With one gloved hand, the user of a laboratory stirrer turns this part to set the speed and pushes it to start or stop. It fits a 6 mm encoder shaft, 4.5 mm across a flat that starts 4 mm above the panel. The shaft's end stands 12 mm above the panel and moves 0.5 mm inward at about 5 N; a finger may press with 7 N, and each click of turning takes about 13 mN m. Round the shaft, a 7 mm bush stands 3 mm above the panel inside a spill dam 2.5 mm high, which is 13 mm across at the panel and must stay sheltered from drips. The part must come on from the front without tools reaching behind the panel, and survive wiping with ethanol; 8,000 a year.

Gloves want diameter: at 24.5 mm, a click of 13 mN m takes about 1 N at the rim. Thirty grooves, 0.55 mm deep at the skirt's edge, give grip and fade out toward the domed top. I mould it in ABS, cored from below.

The skirt starts 1.5 mm off the panel, so 1 mm remains at full push, and it surrounds the dam. The shaft's end meets a seat inside, which takes the finger's push directly.

A plain press fit in ABS would relax. The D-shaped bore therefore starts with 0.08 mm of play and tapers to a light grip, and its 8.5 mm collar is slit on both sides so that a bought spring ring can close it on the shaft. The collar ends 1.5 mm above the bush, 1 mm when pushed.

The part in CadQuery (millimetres):

```python
"""Knob. The origin is on the shaft's axis at the skirt's edge, 1.5 mm above the panel; z points out of the panel."""

from math import asin, cos, radians, sin, tan
import cadquery as cq

CORE_DRAFT = 0.5
KNOB_D = 24.5
KNOB_TOP_D = 23
KNOB_SIDE, KNOB_H, KNOB_GAP, KNOB_WALL, FLUTES = 10, 13.5, 1.5, 2, 30
SPINDLE_D, SPINDLE_FLAT, SPINDLE_TOP = 6, 4.5, 12  # 6 mm flatted encoder shaft, whose end stands 12 mm above the panel
KNOB_LEAD, KNOB_SLIT = 0.08, 1.4  # the bore narrows from this play to a grip
COLLAR_D = 8.5
COLLAR_Z = 3
CORE_LEAN = tan(radians(CORE_DRAFT))


def pin(d, length):
    """A boss or core pin that stands on its end of diameter d and has draft; a negative length narrows it."""
    return cq.Solid.makeCone(d / 2, d / 2 + length * CORE_LEAN, abs(length))


def flatted(d, across):
    """The section of a shaft with one flat, toward +x."""
    return cq.Sketch().circle(d / 2).push([(across, 0)]).rect(d, d, mode="s")


radius, top, seat_z = KNOB_D / 2, KNOB_TOP_D / 2, SPINDLE_TOP - KNOB_GAP

# the domed top is level at the axis
drop = KNOB_H - KNOB_SIDE
dome_r = (top**2 + drop**2) / (2 * drop)
half = asin(top / dome_r) / 2
dome_mid = (dome_r * sin(half), KNOB_H - dome_r * (1 - cos(half)))

knob = (
    cq.Workplane("XZ")
    .moveTo(top, KNOB_SIDE)
    .lineTo(radius, 0)
    .lineTo(radius - KNOB_WALL, 0)
    .lineTo(top - KNOB_WALL, KNOB_SIDE - 1.2)
    .lineTo(SPINDLE_D / 2, seat_z)
    .lineTo(0, seat_z)
    .lineTo(0, KNOB_H)
    .threePointArc(dome_mid, (top, KNOB_SIDE))
    .close()
    .revolve(360, (0, 0, 0), (0, 1, 0))
)

# the rim of the top, outside and inside
knob = knob.edges(cq.selectors.RadiusNthSelector(1) + cq.selectors.RadiusNthSelector(3)).fillet(1.2)

flute = cq.Solid.makeCone(0.55, 0.65, KNOB_SIDE)
flutes = cq.Workplane("XY").polarArray(radius, 0, 360, FLUTES).eachpoint(lambda loc: flute.moved(loc))
knob = knob.cut(flutes)

collar = pin(COLLAR_D, seat_z + 0.2 - COLLAR_Z).moved(cq.Location((0, 0, COLLAR_Z)))
knob = knob.union(collar)

bore = (
    cq.Workplane("XY", origin=(0, 0, COLLAR_Z))
    .placeSketch(flatted(SPINDLE_D + KNOB_LEAD, SPINDLE_FLAT + KNOB_LEAD))
    .extrude(seat_z - COLLAR_Z, taper=CORE_DRAFT)
)
knob = knob.cut(bore)

# a slit lets the spring ring close the collar on the shaft
slit = (
    cq.Workplane("XY", origin=(0, 0, COLLAR_Z))
    .rect(KNOB_SLIT, 2 * SPINDLE_D)
    .extrude(seat_z - COLLAR_Z - 1, taper=CORE_DRAFT)
)
knob = knob.cut(slit)

result = knob
```
